A folding drone's arm swings 90° down from level on a level 5.95 mm sleeve between two hinge cheeks 16.2 mm apart; from that pivot, a second level sleeve of 7.95 mm crosses it at 20.5 mm, a 5 mm stop bar lies on its top face at 20 mm, an upright 5.95 mm sleeve crosses it at 169 mm, and a speed controller begins at 188 mm. Plates 16 mm apart grip its top and bottom at the outer end and carry a motor at 218 mm that lifts with 15 N. The hub's upper plate ends 8.5 mm behind the pivot, its underside 6 mm above the pivot's axis. Two 2.2 mm leads and a twisted pair of 1.2 mm wires come from the hub behind the pivot, pass under its sleeve and run inside to the controller; 1,600 arms a year, for dry outdoor use.

Cheeks and plates both want flat faces 16 mm apart, so I saw stock 16 mm square tube in 6061-T6 and mill the openings. A 1 mm wall leaves 14 mm inside, and so 3 mm above and below the larger sleeve for the leads.

The lift peaks at the stop: 15 x 198 = 2,970 N mm. With the 8 mm hole beside it, the section has 252 mm³, which gives 12 MPa.

The tube starts 6 mm behind the pivot and ends at 185 mm, 3 mm short of the controller. Its root corners swing at √(6² + 8²) = 10 mm from the pivot, and the hub plate's edge is √(8.5² + 6²) = 10.4 mm away. The pivot hole is 6 mm, a running fit on its sleeve. The 8 mm and the upright 6 mm holes leave 0.05 mm for adhesive.

At the root the lower wall is cut away, 12 mm wide, to 10 mm past the pivot, so the wires pass through the open end with the arm level, and through the cut when it hangs and its lower wall faces the hub.

CAD program (CadQuery, mm):

```python
"""Arm tube. Along x from the pivot; the motor stands on its +z side."""

import cadquery as cq

WHEELBASE = 580
ARM, ARM_WALL, ARM_CORNER = 16, 1, 2
PIVOT_R = 72
CLAMP_R = 20.5
SLEEVE_HOLE = 6
CLAMP_HOLE = 8
ARM_ROOT = 6
WIRE_NOTCH, WIRE_NOTCH_WIDTH, WIRE_NOTCH_CORNER = 10, 12, 2.5
MOTOR_X = WHEELBASE / 2 - PIVOT_R
ARM_END = -33
BOX_BOLT = -49

length = ARM_ROOT + MOTOR_X + ARM_END
bore = (
    cq.Workplane("YZ", origin=(-ARM_ROOT, 0, 0))
    .rect(ARM - 2 * ARM_WALL, ARM - 2 * ARM_WALL)
    .extrude(length)
    .edges("|X")
    .fillet(ARM_CORNER - ARM_WALL)
)
wire_notch = (
    cq.Workplane("XY", origin=(-ARM_ROOT, 0, -ARM / 2))
    .rect(2 * (ARM_ROOT + WIRE_NOTCH), WIRE_NOTCH_WIDTH)
    .extrude(2 * ARM_WALL)
    .edges("|Z")
    .fillet(WIRE_NOTCH_CORNER)
)
sleeve_hole = cq.Workplane("XZ").circle(SLEEVE_HOLE / 2).extrude(ARM, both=True)
clamp_hole = cq.Workplane("XZ").center(CLAMP_R, 0).circle(CLAMP_HOLE / 2).extrude(ARM, both=True)
box_hole = cq.Workplane("XY").center(MOTOR_X + BOX_BOLT, 0).circle(SLEEVE_HOLE / 2).extrude(ARM, both=True)

tube = (
    cq.Workplane("YZ", origin=(-ARM_ROOT, 0, 0))
    .rect(ARM, ARM)
    .extrude(length)
    .edges("|X")
    .fillet(ARM_CORNER)
    .cut(bore)
    .cut(wire_notch)
    .cut(sleeve_hole)
    .cut(clamp_hole)
    .cut(box_hole)
)

result = tube
```
